A robot camera's white head is to wear a glossy black helmet, the first thing a buyer sees.

- Datum: the head's centre; x sideways, y back, z up, in mm. The head is a ball of radius 39. The helmet goes on from above, over the finished head.
- Keep clear the visor, whose upper edge rises forward from y = -15, z = 7.3 at 42.5 degrees, and everything below and ahead of it.
- Two ears, 21 across, are pushed in along x afterwards and hold the helmet. Their rims stand at x = 40.4 each side. Each has two barbs, 3.1 wide and 7.9 over both, and two keys, 3.1 wide, from 6.3 to 8.8 above and below the axis.
- The top may reach 41.5 above the centre.
- Loads: 100 N down on the crown, and a 1 N m twist by hand about either axis.
- 50,000 a year. The gloss must not chip or vary.

Paint can chip and vary, so the gloss comes from the mould: black ABS, injection moulded against polished steel.

The helmet is a dome of 41.5 mm radius over the 39 mm ball, with 0.15 mm of play, so the wall is about 2.35 mm at the crown. A press of 100 N closes that play and goes straight into the head.

Below the ball's equator the skirt does not follow the ball, because it would lock on the core and couldn't go over the head. It leans outward by a degree instead, down to a level hem 10.5 mm below centre. In front the rim climbs forward at about 48 degrees and stays above the visor. It ends in a round bead, so the mould's parting line runs along the rim and not across the gloss.

At each side a flat at x = 40.4 seats the ear, whose rim covers the flat's round upper edge. Holes 3.4 mm wide pass the barbs and keys. Two slides form these flats and holes.

The part in FreeCAD (millimetres):

```python
"""Helmet."""

import math

import FreeCAD as App
import Part
from FreeCAD import Vector

DRAFT = 1
HEAD_R = 39
HELMET_R = 41.5
HELMET_PLAY = 0.15
HELMET_HEM = -10.5  # level behind the ears
HELMET_EDGE = [(-10.6, HELMET_HEM), (-11.4, 8), (-42, 42.5)]  # y, z
HELMET_CORNER, HELMET_BEAD = 4, 1.2
EAR_BACK = 40.4
SNAP_HOLE, SNAP_PASS = (3.4, 7.1), 8.2
EAR_KEY = (6.3, 8.8)


def block(x0, x1, y0, y1, z0, z1):
    return Part.makeBox(abs(x1 - x0), abs(y1 - y0), abs(z1 - z0), Vector(min(x0, x1), min(y0, y1), min(z0, z1)))


def ear_holes(side):
    """For an ear's barbs, which pass through the helmet and catch inside the head, and for its two keys."""
    spans = [(-SNAP_PASS / 2, SNAP_PASS / 2), *((k * (EAR_KEY[0] - 0.15), k * (EAR_KEY[1] + 0.15)) for k in (-1, 1))]
    return [block(side * 30, side * 50, -SNAP_HOLE[0] / 2, SNAP_HOLE[0] / 2, *span) for span in spans]


def helmet_body(r, hem):
    """A dome on a drafted skirt; a skirt that followed the ball would lock on its core"""
    lean = math.radians(DRAFT)
    top = Vector(0, 0, r)
    bend = Vector(0, -r * math.sin(1), r * math.cos(1))
    rim = Vector(0, -r * math.cos(lean), r * math.sin(lean))
    foot = Vector(0, -(r - hem * lean), hem)
    heel = Vector(0, 0, hem)
    outline = Part.Wire([
        Part.Arc(top, bend, rim).toShape(),
        Part.makeLine(rim, foot),
        Part.makeLine(foot, heel),
        Part.makeLine(heel, top),
    ])
    return Part.Face(outline).revolve(Vector(0, 0, 0), Vector(0, 0, 1), 360)


def helmet_opening():
    """All that lies below and ahead of the helmet's rim."""
    rim = [(70, HELMET_HEM), *HELMET_EDGE, (-70, 44), (-70, -40), (70, -40)]
    outline = Part.makePolygon([Vector(-70, y, z) for y, z in rim + rim[:1]])
    opening = Part.Face(outline).extrude(Vector(140, 0, 0))
    corners = [e for e in opening.Edges
               if any((e.CenterOfMass - Vector(0, y, z)).Length < 0.01 for y, z in rim[1:3])]
    return opening.makeFillet(HELMET_CORNER, corners)


helmet = helmet_body(HELMET_R, HELMET_HEM - 1).cut(helmet_opening())
dome = max(helmet.Faces, key=lambda f: f.Area)
front = min(dome.Edges, key=lambda e: e.CenterOfMass.y)
helmet = helmet.makeFillet(HELMET_BEAD, [front])  # it runs on all round the rim
helmet = helmet.cut(helmet_body(HEAD_R + HELMET_PLAY, HELMET_HEM - 2))
helmet = helmet.cut([block(side * EAR_BACK, side * 50, -20, 20, -20, 20) for side in (-1, 1)])  # seats for the ears
helmet = helmet.cut(ear_holes(-1) + ear_holes(1))

result = helmet
Part.show(result)
```
